- Grips a smooth 8 mm steel rod (40 HRC) and carries it forward at each squeeze of a sealant gun, then lets go and slides back.
- Datum: the rod's axis. Behind the plate, a 5.8 mm push pin bears 14.2 mm below the axis at rest and 13.5 mm below in mid-stroke. It moves 7.9 mm forward.
- Also behind it, a fixed rib bears 10 mm above the axis. At rest, rib and pin hold the plate 3° off square, and the rod must then be free.
- Ahead of it, a return spring 12.5 mm outside surrounds the rod.
- Room: 15 mm above the axis and 18 mm below. From 8 mm below the axis downward it hangs between trigger cheeks 11 mm apart.
- Peak thrust 3,000 N. The rod may be oily, with friction down to 0.10.
- 50,000 a year.

Locking on oil comes first. The plate holds if friction exceeds gripping length / (2 × 13.5 mm). Strength wants a 5 mm plate, but a plain hole through it would need 0.19. I relieve the hole to 9 mm from behind and leave a 2 mm land at the front, which needs 0.07. Near full thrust the rear edge also bears and may need 0.14, which has to be tested.

With a hole of 8.2 mm the land bites at 4.9 degrees, so at the 3 degree rest the rod is free.

The plate is 22 mm wide at the hole. Taking the whole 3,000 N × 14.2 mm on the two webs, together 13 × 5 mm, gives about 790 MPa nominal, with higher peaks at the biting edges that need a test. That calls for 42CrMo4 at 50 HRC, which also digs into the softer rod.

The foot narrows to 9.6 mm to hang between the cheeks. The blank is stamped, and the hole is drilled so that its front edge stays sharp.

CAD program (OpenSCAD, mm):

```openscad
/*
Drive plate. Its foot hangs between the trigger's cheeks. The hole is relieved from behind, and its front edge stays sharp
*/

$fn = 96;
eps = 0.01;

DRIVE_T = 5;
// [x, y, corner radius]
DRIVE_HALF = [[4.8, -17, 2.5], [4.8, -6, 3], [11, -4.5, 2.5], [11, 4, 4], [5.5, 10, 3], [5.5, 13.5, 2]];
LAND = 2;
DRIVE_HOLE = 8.2;
DRIVE_RELIEF = 9;
DRIVE_OUTLINE = concat(
    DRIVE_HALF,
    [for (i = [len(DRIVE_HALF) - 1 : -1 : 0]) [-DRIVE_HALF[i][0], DRIVE_HALF[i][1], DRIVE_HALF[i][2]]]
);
DRIVE_RELIEF_L = DRIVE_T - LAND - (DRIVE_RELIEF - DRIVE_HOLE) / 2 / tan(59);  // ends in a drill's cone

hole = DRIVE_HOLE / 2;
relief = DRIVE_RELIEF / 2;
land = DRIVE_T - LAND;

function xy(c) = [c[0], c[1]];
function unit(v) = v / norm(v);

// Arc that rounds the corner between its two neighbours
function corner_arc(before, corner, after) =
    let (
        p = xy(corner),
        radius = corner[2],
        a = unit(xy(before) - p),
        b = unit(xy(after) - p),
        half = acos(a * b) / 2,
        centre = p + unit(a + b) * radius / sin(half),
        from = p + a * radius / tan(half) - centre,
        start = atan2(from[1], from[0]),
        sweep = (180 - 2 * half) * sign(cross(b, a)),
        steps = ceil($fn * abs(sweep) / 360)
    )
    [for (i = [0 : steps])
        let (t = start + sweep * i / steps)
        centre + radius * [cos(t), sin(t)]];

module rounded_polygon(corners) {
    n = len(corners);
    polygon([
        for (i = [0 : n - 1])
            each corner_arc(corners[(i + n - 1) % n], corners[i], corners[(i + 1) % n])
    ]);
}

module plate() {
    linear_extrude(DRIVE_T)
        rounded_polygon(DRIVE_OUTLINE);
}

module drill() {
    rotate_extrude()
        polygon([
            [0, -eps],
            [relief, -eps],
            [relief, DRIVE_RELIEF_L],
            [hole, land],
            [hole, DRIVE_T + eps],
            [0, DRIVE_T + eps]
        ]);
}

difference() {
    plate();
    drill();
}
```
